Each of a robot's two line sensor boards hangs under a 3 mm deck on a single M3 x 12 screw, and something has to keep its solder joints, which stand 1.2 mm proud of the board's upper face, from touching the deck. The nearest joint is centred 5.8 mm from the screw's axis, the board is 1.6 mm thick, and the lock nut below it takes 4 mm of thread. Use is indoors with no load but the screw's clamping, and 400 are needed a year.

The screw leaves at most 3.4 mm once deck, board and nut are counted, and the joints need more than 1.2 mm. I make the ring 1.4 mm thick: it clears the joints by 0.2 mm and leaves 2 mm of screw beyond the nut.

It is 6.5 mm across, which keeps its edge well inside the nearest joint, and its 3.4 mm hole slips over the screw. Printed flat and solid in PLA, it is squeezed square to its layers, the direction in which a print is least likely to split.

CAD program (build123d, mm):

```python
"""Sensor spacer. Keeps the solder joints off the deck"""

from build123d import *

ON_BASE = (Align.CENTER, Align.CENTER, Align.MIN)
M3_HOLE = 3.4
SENSOR_SPACER_H = 1.4

with BuildPart() as spacer:
    Cylinder(3.25, SENSOR_SPACER_H, align=ON_BASE)
    Hole(M3_HOLE / 2)

result = spacer.part
```
